A prosthetic forearm carries its battery in a well on its underside, and this part encloses it. Datum: wrist centre, X to the fingers, -Y downward, Z across.

- Well: floor at Y -19, from X -151.2, 40.4 mm wide down to Y -30, free at the sides below that. Stay above Y -45.
- Battery: 56 × 16 × 35 mm (X, Y, Z), 64 g, with a 3 mm soft foam pad above and below. Its cells may swell by a tenth.
- A lead connector, 4 × 7 × 24 mm, must be held at the end nearer the wrist. The arm's leads reach it through a hole in the well's floor, X -92 to -78 and Z -2 to 16, which must stay open over the connector.
- At X -155 the forearm has an M3 thread with its face at Y -34, in a recess 8.4 wide.
- At X -84.8 a switch hood follows, fitted afterwards. It has a pocket 2 mm deep, from Y -21 to the floor and Z -14.2 to -2.8.

The arm is laid down on this part: about 8 N, plus knocks. Sweaty hands, 5 to 35 °C. Five a year, opened for battery changes.

The well's floor can close the top, all but the hole for the leads, so the case is an open tray, 66 × 40 mm and 21.5 deep. It ends at Y -40.5.

With a 1.6 mm bottom, 19.9 mm remain for a 16 mm battery. Each foam pad is squeezed from 3 to about 2 mm, which holds the battery still and can give way by the 1.6 mm that the cells may swell.

Toward the wrist a 1.2 mm rib parts off a bay for the connector, and a 0.5 mm barb on it snaps over the connector's edge.

One screw is enough to hold the case. An ear at the elbow end takes an M3 screw, and a 2 mm tongue at the other end is trapped in the hood's pocket.

PETG is tough enough for knocks on a table. It is printed on its outer face, with support under the ear and under the tongue, which juts out 19.5 mm above the bed. The lower edges are chamfered by 1 mm and the upright corners rounded by 2. Three low seams stand 0.4 mm proud of the long sides.

The model, in FreeCAD:

```python
"""Pack case."""

import FreeCAD as App
import Part
from FreeCAD import Vector

PACK_X, PACK_Y, PACK_W, PACK_WALL, PACK_EAR, EAR_Y = (-151, -85), (-40.5, -19), 40, 1.6, 8, (-36.5, -34)
PACK_SEAMS, SEAM = (-134, -112, -102), (1.4, 0.4, 10)  # three raised seams round the pack: width, height, run up its sides
BATTERY = (56, 16, 35)
PACK_LINK = (4, 7, 24)
BAY_RIB = 1.2
PLAY = 0.2
M3_CLEAR = 3.4


def block(x, y, z):
    """A box between the limits x, y and z."""
    return Part.makeBox(x[1] - x[0], y[1] - y[0], z[1] - z[0], Vector(x[0], y[0], z[0]))


EAR_SCREW = Vector(PACK_X[0] - PACK_EAR / 2, EAR_Y[0], 0)
BAY_X = PACK_X[1] - PACK_WALL - (PACK_LINK[0] + PLAY) / 2
PACK_LINK_AT = Vector(BAY_X, PACK_Y[0] + PACK_WALL + PACK_LINK[1] / 2, 0)

seam = block((-SEAM[0] / 2, SEAM[0] / 2), (PACK_Y[0], PACK_Y[0] + SEAM[2]), (-PACK_W / 2 - SEAM[1], PACK_W / 2 + SEAM[1]))
seam = seam.makeChamfer(1, [e for e in seam.Edges
                            if e.CenterOfMass.y < PACK_Y[0] + 0.01 and abs(e.CenterOfMass.z) > PACK_W / 2])

case = block(PACK_X, PACK_Y, (-PACK_W / 2, PACK_W / 2))
case = case.makeFillet(2, [e for e in case.Edges if abs(e.Vertexes[0].Y - e.Vertexes[1].Y) > 1])
case = case.makeChamfer(1, [e for e in case.Edges if e.CenterOfMass.y < PACK_Y[0] + 0.01])
case = case.multiFuse([seam.translated(Vector(x, 0, 0)) for x in PACK_SEAMS]).removeSplitter()
case = case.cut(block((PACK_X[0] + PACK_WALL, PACK_X[1] - PACK_WALL), (PACK_Y[0] + PACK_WALL, 0),
                      (-BATTERY[2] / 2 - PLAY, BATTERY[2] / 2 + PLAY)))

ear = block((PACK_X[0] - PACK_EAR / 2, PACK_X[0]), EAR_Y, (-PACK_EAR / 2, PACK_EAR / 2))
ear = ear.fuse(Part.makeCylinder(PACK_EAR / 2, EAR_Y[1] - EAR_Y[0], EAR_SCREW, Vector(0, 1, 0)))
ear = ear.cut(Part.makeCylinder(M3_CLEAR / 2, 5, EAR_SCREW, Vector(0, 1, 0)))

tongue = block((PACK_X[1], PACK_X[1] + 2), (PACK_Y[1] - 2, PACK_Y[1]), (-14, -3))  # tongue under the hood

# its barb holds the connector
corners = [(-BAY_RIB, -PACK_LINK[1]), (0, -PACK_LINK[1]), (0, 0), (0.5, 0.5), (0, 2), (-BAY_RIB, 2)]
origin = PACK_LINK_AT + Vector(-(PACK_LINK[0] + PLAY) / 2, PACK_LINK[1] / 2, -PACK_LINK[2] / 4)
profile = Part.makePolygon([origin + Vector(x, y, 0) for x, y in corners + corners[:1]])
rib = Part.Face(profile).extrude(Vector(0, 0, PACK_LINK[2] / 2))

result = case.multiFuse([ear, tongue, rib]).removeSplitter()
Part.show(result)
```
